- Joins an electric gripper to a robot arm. It stays on the arm when the gripper is taken off.
- Datum: centre of the gripper's flat base, z up into the gripper, x across its two flats.
- Arm side: ISO 9409-1-50-4-M6, with four M6 at 45° to x on a 50 mm circle, a 31.5 mm centring recess, and a 6 mm pin at y = +25.
- Gripper: 72 mm round, with flats at x = ±30.45 up to z = 18. Each flat has two M4 threads at y = ±8, z = 13.
- Two 3 mm dowels stand 3 mm out of the base, 32.3 mm from the axis at 75° and 285°.
- Loads: 150 N along the axis and up to 7.4 N m of tilt.
- The outside continues the gripper's 72 mm round; screw heads may stand out by up to 2 mm.
- Indoor air with splashes; 300 a year.

The M4 threads face sideways, so the flange needs two upright ears. I turn the 72 mm round with its centring spigot from 6061-T6 bar, then mill the ears out of the full round. Nothing is welded, and the ears stay square to the base.

The plate is 5 mm thick. The M6 countersinks take 3.95 mm of that, so the bolt heads lie below the face on which the gripper sits.

The ears stand 61 mm apart, which leaves 0.05 mm at each flat for sliding the gripper in. Counterbores give the M4 heads a flat seat on the round ears and leave 3.2 mm of ear under them. Tilt across the ears puts only 7.4 / 0.061 = 121 N on one of them.

Two 3.02 mm reamed holes take the dowels and centre the gripper. The spigot is 31.48 mm across and 3 mm high, with a lead-in chamfer. The part is anodised.

The model, in FreeCAD:

```python
"""Flange. Origin: the middle of the face that bears on the robot."""

import math
import FreeCAD as App
import Part
from FreeCAD import Vector

LEAD = 0.3  # lead-in of bores, spigots and pin holes
CLEAR = {2.5: 2.9, 3: 3.4, 4: 4.5, 6: 6.6}
SINK = {2.5: 5.7, 3: 6.8, 6: 14.5}
SLIP = 0.02
BODY_R = 36
SPIGOT_D, SPIGOT_H, SPIGOT_PLAY = 31.5, 3, 0.02
BOLT_CIRCLE, BOLT, INDEX_PIN = 50, 6, 6
FLANGE_T, FLANGE_EDGE = 5, 0.4
EAR_X, EAR_W, EAR_H = 30.5, 36, 18
EAR_SCREW_Y, EAR_SCREW_DROP = 8, 5
EAR_SEAT_X, EAR_SEAT_D = 33.7, 8
CAP_SCREW_R = 32.3
FOOT_DOWEL_ANGLES = (75, 285)
DOWEL = 3


def turned(u, v, angle):
    """The point (u, v), turned about the z axis by an angle in degrees."""
    c, s = math.cos(math.radians(angle)), math.sin(math.radians(angle))
    return (u * c - v * s, u * s + v * c)


def on_circle(radius, angles):
    return [turned(radius, 0, a) for a in angles]


DIAGONALS = (45, 135, 225, 315)
BOLTS = on_circle(BOLT_CIRCLE / 2, DIAGONALS)
INDEX_AT = (0, BOLT_CIRCLE / 2)
FOOT_DOWELS = on_circle(CAP_SCREW_R, FOOT_DOWEL_ANGLES)


def lathe(*points):
    """A solid of revolution about z from its (radius, z) corners."""
    corners = [Vector(r, 0, z) for r, z in points]
    profile = Part.Face(Part.makePolygon(corners + corners[:1]))
    return profile.revolve(Vector(0, 0, 0), Vector(0, 0, 1), 360)


def reamed(d, depth):
    """A pin hole with its lead-in."""
    return lathe((0, 0), (d / 2 + LEAD, 0), (d / 2, -LEAD), (d / 2, -depth), (0, -depth))


def sunk(d, head, depth):
    """A hole with a 90 degree countersink."""
    return lathe((0, 0), (head / 2, 0), (d / 2, (d - head) / 2), (d / 2, -depth), (0, -depth))


def stepped(d, seat, seat_depth, depth):
    """A hole with a counterbore."""
    return lathe((0, 0), (seat / 2, 0), (seat / 2, -seat_depth), (d / 2, -seat_depth), (d / 2, -depth), (0, -depth))


def from_above(points, z):
    return [App.Placement(Vector(x, y, z), App.Rotation()) for x, y in points]


def from_below(points, z):
    return [App.Placement(Vector(x, y, z), App.Rotation(Vector(1, 0, 0), 180)) for x, y in points]


def facing(x, y, z, way):
    """A place whose z points along way."""
    return App.Placement(Vector(x, y, z), App.Rotation(Vector(0, 0, 1), Vector(*way)))


def at_ears(x, z):
    return [facing(side * x, y, z, (side, 0, 0)) for side in (1, -1) for y in (-EAR_SCREW_Y, EAR_SCREW_Y)]


def copies(shape, places):
    """A copy of the shape at each place."""
    return [shape.transformed(place.toMatrix()) for place in places]


top = FLANGE_T + EAR_H
spigot = (SPIGOT_D - SPIGOT_PLAY) / 2
flange = lathe((0, -SPIGOT_H), (spigot - 2 * LEAD, -SPIGOT_H), (spigot, 2 * LEAD - SPIGOT_H), (spigot, 0), (BODY_R - FLANGE_EDGE, 0), (BODY_R, FLANGE_EDGE),
               (BODY_R, top), (0, top))

# all above the flange goes, except the two ears
waste = Part.makeBox(3 * BODY_R, 3 * BODY_R, EAR_H, Vector(-1.5 * BODY_R, -1.5 * BODY_R, FLANGE_T))
for x in (EAR_X, -EAR_X - BODY_R):
    waste = waste.cut(Part.makeBox(BODY_R, EAR_W, EAR_H, Vector(x, -EAR_W / 2, FLANGE_T)))
flange = flange.cut(waste)

holes = copies(sunk(CLEAR[BOLT], SINK[BOLT], FLANGE_T), from_above(BOLTS, FLANGE_T))
holes += copies(sunk(INDEX_PIN, INDEX_PIN + 4 * LEAD, FLANGE_T), from_below([INDEX_AT], 0))  # reamed, led in from the robot's side
holes += copies(reamed(DOWEL + SLIP, FLANGE_T), from_above(FOOT_DOWELS, FLANGE_T))
holes += copies(stepped(CLEAR[4], EAR_SEAT_D, BODY_R - EAR_SEAT_X, BODY_R - EAR_X), at_ears(BODY_R, top - EAR_SCREW_DROP))
for hole in holes:
    flange = flange.cut(hole)

result = flange
Part.show(result)
```
